- Closes the space round an encoder's glass disc, spaces the main board, and holds the light source behind the disc.
- Datum: the encoder base's deck, distances rearward.
- Base: 38 across, with a rim 35.3 across that steps down 0.9 below the deck.
- Main board: 38 across, front at 5.5; a 6.4 mm notch at 270° runs in to a round end centred at radius 11.
- Three 2 mm thread-forming screws pass from main board to base at radius 15.8: 30°, 150° and 225°.
- Disc: 26 across, from 2.5 to 3.3, turning.
- Light source: 3 across, 3 long, shining forward at radius 11, 270°; its flange seats at 7.0.
- Detector board on the deck, 1 thick, out to radius 17.2 at 270°; it should be held down.
- Up to 100 °C. 30,000 a year.

One moulding can do all three jobs, which saves setting a lamp holder to the disc. It is PBT-GF30, stiff enough at 100 °C, and parts at the face that carries the main board.

The wall is 1.3 mm thick and laps 0.8 over the base's rim, so dust has no straight way in there. Round the lamp block a plain form would leave one: the board's notch is 6.4 wide and the block in it 6, so a 0.2 mm slit would stand open to the disc's space. In front of the board, from 4.0 to 5.5, the block is therefore 7.4 wide, with a round end of radius 3.7 and still within the ring's 38, and the board lies on a 0.5 mm ledge round the notch. Three bosses, 4.6 across, run from deck to board and take the screws' clamping. They stay 0.5 mm clear of the disc's edge.

The light source sits in a 3 mm thick block that reaches in from the wall and, 6 wide, up through the board's notch. Its front at 4.0 leaves 0.7 mm behind the disc. The hole is 3.1, so the lamp goes in from behind until its flange seats at 7.0.

A small foot under the block reaches down to the detector board's top, outside the disc, and keeps that board on the deck if its bond lets go.

The model, in CadQuery:

```python
"""Dust ring. Z points rearward, and the encoder base's deck lies at z = 89.5."""

import math
import cadquery as cq

BOARD_T = 1
BASE_D = 38
DECK_AT = 89.5
TRACK_R = 11
DUST_WALL, DUST_LAP, DUST_BOSS_D, MAIN_AT = 1.3, 0.8, 4.6, 95
BOARD_SCREW_R = 15.8
BOARD_SCREW_ANGLES = (30, 150, 225)
LAMP_D = 3
LAMP_BLOCK_W = 6
LAMP_BLOCK_AT = 93.5
LAMP_BLOCK_H = 3
LAMP_STEP = 0.7  # in front of the board: 0.2 to the notch's edge, and a ledge of 0.5 that shuts out dust
CLEAR = {2: 2.4, 2.5: 2.9, 3: 3.4}  # ISO 273 medium


def polar(radius, angle):
    return radius * math.cos(math.radians(angle)), radius * math.sin(math.radians(angle))


BOARD_SCREWS = [polar(BOARD_SCREW_R, a) for a in BOARD_SCREW_ANGLES]


def section(*points):
    """Half of a round piece's section, from (radius, z) points."""
    return cq.Workplane("XZ").polyline(points).close()


DUST_BORE_R = BASE_D / 2 - DUST_WALL


def lamp_block_outline(at, grow=0):
    half_w = LAMP_BLOCK_W / 2 + grow
    corner_y = -math.sqrt((BASE_D / 2) ** 2 - half_w**2)
    return (
        cq.Workplane("XY", origin=(0, 0, at))
        .moveTo(-half_w, corner_y)
        .threePointArc((0, -BASE_D / 2), (half_w, corner_y))  # however wide, it stays within the ring
        .lineTo(half_w, -TRACK_R)
        .threePointArc((0, half_w - TRACK_R), (-half_w, -TRACK_R))
        .close()
    )


outside, rim = BASE_D / 2, DECK_AT - DUST_LAP
ring = section(
    (DUST_BORE_R, rim), (outside - 0.1, rim), (outside, MAIN_AT), (DUST_BORE_R - 0.1, MAIN_AT)
).revolve(360, (0, 0, 0), (0, 1, 0))

bosses = (
    cq.Workplane("XY", origin=(0, 0, MAIN_AT))
    .pushPoints(BOARD_SCREWS)
    .circle(DUST_BOSS_D / 2)
    .extrude(DECK_AT - MAIN_AT, taper=1)
)
ring = ring.union(bosses)

# holds the light source behind the disc, and carries the board round its notch
ring = ring.union(lamp_block_outline(MAIN_AT, LAMP_STEP).extrude(LAMP_BLOCK_AT - MAIN_AT, taper=1))
ring = ring.union(lamp_block_outline(MAIN_AT).extrude(LAMP_BLOCK_AT + LAMP_BLOCK_H - MAIN_AT, taper=1))

# foot that holds the detector board down
foot = (
    cq.Workplane("XY", origin=(0, 0, LAMP_BLOCK_AT))
    .center(0, 1 - DUST_BORE_R)
    .rect(1.6, 3)
    .extrude(DECK_AT + BOARD_T - LAMP_BLOCK_AT, taper=1)
)
ring = ring.union(foot)

screw_hole = cq.Solid.makeCone(CLEAR[2] / 2, CLEAR[2] / 2 - 0.06, MAIN_AT - DECK_AT)
screw_holes = (
    cq.Workplane("XY", origin=(0, 0, DECK_AT))
    .pushPoints(BOARD_SCREWS)
    .eachpoint(lambda loc: screw_hole.moved(loc))
)
ring = ring.cut(screw_holes)

lamp_hole = (
    cq.Workplane("XY", origin=(0, -TRACK_R, LAMP_BLOCK_AT))
    .circle(LAMP_D / 2 + 0.05)
    .extrude(LAMP_BLOCK_H)
)
ring = ring.cut(lamp_hole)

result = ring
```
